The plate closes the back of a 92 mm wide instrument case and carries its connectors. Origin: plate centre, seen from behind, x right, y up.

- Side rails: M3 ports at (±43, ±38.5) and (±43, 0). The middle ones take thumb screws.
- Clamping channels pass at |x| over 43, |y| under 14.7.
- Covers slide past at y ±43.6 and are earthed here by M3 screws at (20, 37.4) and (-20, -37.4).
- C14 inlet at (17.5, 15): body 27 x 31, M3 screws at ±18 in x; pushed inward with 60 N.
- 15-way D plug at (17, -27.8): shell 26.8 x 9.2, screws at ±16.65.
- SHV jack at (-28, -2): thread 9.5, flat 4.05 above centre.
- SMA jack at (-28, -27.8): thread 6.35, flat 2.8 above centre.
- M4 earth stud at (-20, 30); M3 cable clip at (-19, 18).
- Trimmers behind (-12.2, -28.7) and (-6, -28.7).
- Earth path 0.1 ohm at most. 200 a year.

The plate is the case's earthing point, so it is left as bare aluminium. It is a flat laser-cut blank of 1.5 mm 5052-H32, 92 x 84 mm. The 84 mm height lets both covers slide past. Notches 3.5 mm deep and 34 mm high let the clamping channels through.

The inlet's push is the load that matters. Between the rails the plate spans 86 mm, and 60 N at the inlet bends it with about 1,080 N mm. Less the inlet and D-plug openings, 42 mm of plate height remains, which gives about 70 MPa. The alloy yields above 150 MPa.

Both coaxial jacks get D-shaped holes, so they can't turn when a cable is tightened. Three 4.2 mm holes take clinch nuts for the covers and the cable clip, since 1.5 mm of aluminium is too thin for a good M3 thread. Two 3 mm holes admit a screwdriver to the trimmers.

The model, in build123d:

```python
"""Rear plate."""

from build123d import *

M3_CLEAR = 3.4
CLINCH_HOLE = 4.2
BODY = 92
REAR_T = 1.5
PORT_X = 43
PORT_Y = 38.5
PORTS = [(x, y) for x in (-PORT_X, PORT_X) for y in (-PORT_Y, PORT_Y)]
SHELF_Y = 35.7
REAR_H = 84
TAB_X = 20
TAB_Y = 37.4
TAB_SCREWS = [(TAB_X, TAB_Y), (-TAB_X, -TAB_Y)]
INLET = (17.5, 15)
INLET_HOLE = (27.4, 31.4)
INLET_SCREWS = (-18, 18)
BOARD_T = 1.6
DSUB_AXIS = 6.3
DSUB_SCREWS = (-16.65, 16.65)
DSUB, CALIBRATE = (17, BOARD_T + DSUB_AXIS - SHELF_Y), [(x, BOARD_T + 5.4 - SHELF_Y) for x in (-12.2, -6)]
SHV, SHV_THREAD, SMA, SMA_THREAD, EARTH = (-28, -2), 9.5, (-28, DSUB[1]), 6.35, (-20, 30)
SHV_FLAT = 4.05
SMA_FLAT = 2.8
REAR_CLIP = (-19, 18)
CUT = Mode.SUBTRACT


def holes(d, places, origin=(0, 0)):
    with Locations(origin), Locations(*places):
        Circle(d / 2, mode=CUT)


with BuildPart() as plate:
    with BuildSketch():
        RectangleRounded(BODY, REAR_H, 3)
        with GridLocations(BODY, 0, 2, 1):  # the clamps and their screws pass here
            Rectangle(7, 34, mode=CUT)
        holes(4, [(-PORT_X, 0), (PORT_X, 0)])
        holes(M3_CLEAR, PORTS)
        holes(4.5, [EARTH])
        holes(CLINCH_HOLE, [REAR_CLIP] + TAB_SCREWS)
        holes(3, CALIBRATE)
        for place, d, flat in ((SHV, SHV_THREAD, SHV_FLAT), (SMA, SMA_THREAD, SMA_FLAT)):  # D holes: the jacks can't turn
            holes(d + 0.2, [place])
            with Locations(Vector(place) + (0, flat + 0.1)):
                Rectangle(d, 1, align=(Align.CENTER, Align.MIN))
        with Locations(INLET):  # IEC 60320 C14 with fuse drawer
            RectangleRounded(*INLET_HOLE, 0.5, mode=CUT)
            holes(M3_CLEAR, [(x, 0) for x in INLET_SCREWS])
        with Locations(DSUB):  # DA-15
            RectangleRounded(27, 10.4, 2, mode=CUT)
            holes(3.2, [(x, 0) for x in DSUB_SCREWS])
    extrude(amount=-REAR_T)

result = plate.part
```
